A roller carriage rides on a curtain rod, and this part closes either end of it and pushes the curtain's rings with 17 N; 400,000 are needed a year, for indoor use. Measured from the crown's centre and the joint plane, the carriage's frame is an arch of R22.5 outside and R10 inside, with flanks at 52° and feet of R7 centred 25 mm to either side and 10.5 mm down, and its three bosses, at 15.5 mm up and in both feet, reach 5.2 mm past the joint, taper to 4.5 mm at their ends and take 1.7 × 8 mm tapping screws with heads of 3.2 × 1.4 mm. The hood over the frame has a tongue at each end, 20 mm wide and from R19.7 to R20.9, which reaches 2 mm past the joint and is held down by this part's crown. In the joint plane lie two roller pins of 1.5 × 14 mm along the flanks, 14 mm out and 6.5 mm down the slope, whose 10 × 10.6 mm rollers press outward with up to 31 N each, and an 8 mm wide loop that swings on one foot's boss and latches on a ledge 19.8 mm out and 5.7 mm down.

The part has to carry half of everything that lies in the joint plane, and fit both ends. I make it the same front and rear, so one ABS moulding serves left and right.

It continues the arch as a shell with 1.5 mm walls. Cheeks inside hold half of each pin's seat, so the pins are trapped when the cap goes on. Half windows for the rollers and half slots for the loop open at the joint, and the mould forms them without slides. A half ledge stands at each foot.

Three 6.4 mm collars take the frame's bosses in 4.6 mm sockets and stop 0.3 mm short of the loop. A screw goes into each boss. The length follows from that stack: 5.2 mm of boss, 1.1 mm of plastic under the screw's head and 2.3 mm to sink the head make 8.6 mm. The outer edge is rounded by 0.4 mm where it meets the rings.

CAD program (CadQuery, mm):

```python
"""End cap. x runs outward from the middle of the carriage, so the joint plane lies at x = HOOK_X (35.6); y and z start at the crown's centre, with z up."""

import math
import cadquery as cq

SIDES = (-1, 1)
DRAFT = 0.6
SHUT_OFF = 3.2
SEAM_GAP = 0.25
CROWN_R = 22.5
VAULT_R = 10
FLANK = 52
FOOT_Y, FOOT_Z, FOOT_R = 25, -10.5, 7
HOOD_SEAM_Z, CAP_L = -8.5, 8.6
HOOK_X = 35.6
CAP_SCREWS = [(0, 15.5), (-FOOT_Y, FOOT_Z), (FOOT_Y, FOOT_Z)]
SINK_D, SINK_DEPTH = 3.6, 2.3
SHEET = 1.5
PIVOT_D, COLLAR_D, PIVOT_END_X = 4.7, 6.4, 40.8
ROLLER_D, ROLLER_L, ROLLER_PROUD, ROLLER_DOWN = 10, 10.6, 1, 6.5
AXLE_D, AXLE_L, CHEEK_T = 1.5, 14, 2.4
LOOP_W = 8
LOOP_SLOT_W, LOOP_SLOT_Y, NOTCH_R = 9.4, 30, 1.2
LEDGE_Y = 19.8
LEDGE_Z = -5.7
ROLLER_OUT = VAULT_R - ROLLER_PROUD + ROLLER_D / 2
CAP_END_X = HOOK_X + CAP_L


def section(x):
    return cq.Workplane("YZ", origin=(x, 0, 0))


def discs(diameter, centres, start, end, angle=0):
    return section(start).pushPoints(centres).circle(diameter / 2).extrude(end - start, taper=angle)


def prism(corners, start, end, angle):
    """An outline in (y, z), extruded along x and narrowing by the draft angle as it goes."""
    return section(start).polyline(corners).close().extrude(end - start, taper=angle)


def polar(radius, degrees):
    return radius * math.cos(math.radians(degrees)), radius * math.sin(math.radians(degrees))


def on_flank(out, down, side=1):
    """A point that far out from the crown's centre, square to a flank, and that far down along it."""
    cosine, sine = polar(1, FLANK)
    return side * (out * sine + down * cosine), out * cosine - down * sine


def flank_patch(out0, out1, down0, down1, side):
    return [on_flank(o, d, side) for o, d in ((out0, down0), (out1, down0), (out1, down1), (out0, down1))]


def arch(inset, x):
    """The carriage's section, that far inside its faces."""
    cosine, sine = polar(1, FLANK)
    knee_r = (CROWN_R - (FOOT_Y + FOOT_R) * sine - HOOD_SEAM_Z * cosine) / (1 - sine)
    hollow_r = (VAULT_R - (FOOT_Y - FOOT_R) * sine - FOOT_Z * cosine) / (1 - sine)
    crown, vault = CROWN_R - inset, VAULT_R + inset
    bend = 90 - FLANK

    def at(centre, radius, angle, s):
        y, z = polar(radius, angle)
        return s * (centre[0] + y), centre[1] + z

    def knee(angle, s):
        return at((FOOT_Y + FOOT_R - knee_r, HOOD_SEAM_Z), knee_r - inset, angle, s)

    def hollow(angle, s):
        return at((FOOT_Y - FOOT_R - hollow_r, FOOT_Z), hollow_r + inset, angle, s)

    def foot(angle, s):
        return at((FOOT_Y, FOOT_Z), FOOT_R - inset, angle, s)

    return (
        section(x)
        .moveTo(*on_flank(crown, 0, -1))
        .threePointArc((0, crown), on_flank(crown, 0, 1))
        .lineTo(*knee(bend, 1))
        .threePointArc(knee(bend / 2, 1), knee(0, 1))
        .lineTo(*foot(0, 1))
        .threePointArc(foot(-90, 1), foot(-180, 1))
        .threePointArc(hollow(bend / 2, 1), hollow(bend, 1))
        .lineTo(*on_flank(vault, 0, 1))
        .threePointArc((0, vault), on_flank(vault, 0, -1))
        .lineTo(*hollow(bend, -1))
        .threePointArc(hollow(bend / 2, -1), hollow(0, -1))
        .threePointArc(foot(-90, -1), foot(0, -1))
        .lineTo(*knee(0, -1))
        .threePointArc(knee(bend / 2, -1), knee(bend, -1))
        .close()
        .val()
    )


def arch_prism(inset, start, end):
    """The section from start to end, narrowing by the draft."""
    narrowing = abs(end - start) * math.tan(math.radians(DRAFT))
    return cq.Workplane(obj=cq.Solid.makeLoft([arch(inset, start), arch(inset + narrowing, end)], True))


def seam_notches():
    """Half of each roller's window and of each loop's slot, reaching from the seam outward."""
    half = ROLLER_L / 2 + 0.6

    def notch(corners, size, rounded):
        cutter = prism(corners, HOOK_X - 0.5, HOOK_X + size / 2, SHUT_OFF)
        return cutter.faces(">X").edges(rounded).fillet(NOTCH_R)

    notches = []
    for s in SIDES:
        window = flank_patch(VAULT_R - 2, VAULT_R + 3, ROLLER_DOWN - half, ROLLER_DOWN + half, s)
        through = cq.selectors.ParallelDirSelector(cq.Vector(0, *on_flank(1, 0, s)))
        notches.append(notch(window, ROLLER_D + 1, through))

        y0, y1 = s * (LEDGE_Y - 0.2), s * LOOP_SLOT_Y
        z0, z1 = FOOT_Z - FOOT_R - 1, FOOT_Z - 0.5
        slot = [(y0, z0), (y1, z0), (y1, z1), (y0, z1)]
        notches.append(notch(slot, LOOP_SLOT_W, ">Y" if s > 0 else "<Y"))
    return notches


def axle_seat(side):
    """An axle's place on the seam, running up the flank."""
    plane = cq.Plane(
        origin=(HOOK_X, *on_flank(ROLLER_OUT, ROLLER_DOWN, side)),
        xDir=(1, 0, 0),
        normal=(0, *on_flank(0, -1, side)),
    )
    return cq.Workplane(plane).circle(AXLE_D / 2).extrude((AXLE_L + 0.1) / 2, both=True)


def seam_fittings(cap, root, seam):
    """Cheeks with half a seat for each axle, and the ledges that the loops latch on."""
    gap = ROLLER_L / 2 + 0.15
    for s in SIDES:
        for way in SIDES:
            cheek = flank_patch(VAULT_R + 0.7, ROLLER_OUT + 3.5, ROLLER_DOWN + way * gap, ROLLER_DOWN + way * (gap + CHEEK_T), s)
            cap = cap.union(prism(cheek, root, seam, DRAFT))
        ledge = [(s * y, z) for y, z in ((LEDGE_Y - 1, FOOT_Z - 1.5), (LEDGE_Y, FOOT_Z - 1.5), (LEDGE_Y, LEDGE_Z + 0.04), (LEDGE_Y - 1.8, LEDGE_Z + 0.04))]
        cap = cap.union(prism(ledge, root, seam, DRAFT))
        cap = cap.cut(axle_seat(s))
    return cap


def make_end_cap():
    inside, boss_x = CAP_END_X - SHEET, HOOK_X + LOOP_W / 2 + 0.3
    cap = arch_prism(0, HOOK_X, CAP_END_X)
    cap = cap.faces(">X").edges().fillet(0.4)
    cap = cap.faces("<X").edges().chamfer(SEAM_GAP)
    cap = cap.cut(arch_prism(SHEET, HOOK_X, inside))
    for notch in seam_notches():
        cap = cap.cut(notch)
    cap = seam_fittings(cap, inside, HOOK_X)
    return (
        cap.union(discs(COLLAR_D, CAP_SCREWS, inside, boss_x))
        .cut(discs(PIVOT_D - 0.1, CAP_SCREWS, boss_x, PIVOT_END_X))
        # A chamfer on the mouths of the pivot holes
        .cut(discs(PIVOT_D - 0.1 + 0.6, CAP_SCREWS, boss_x, boss_x + 0.35, 40))
        .cut(discs(1.9, CAP_SCREWS, PIVOT_END_X, CAP_END_X))
        .cut(discs(SINK_D, CAP_SCREWS, CAP_END_X, CAP_END_X - SINK_DEPTH))
    )


result = make_end_cap()
```
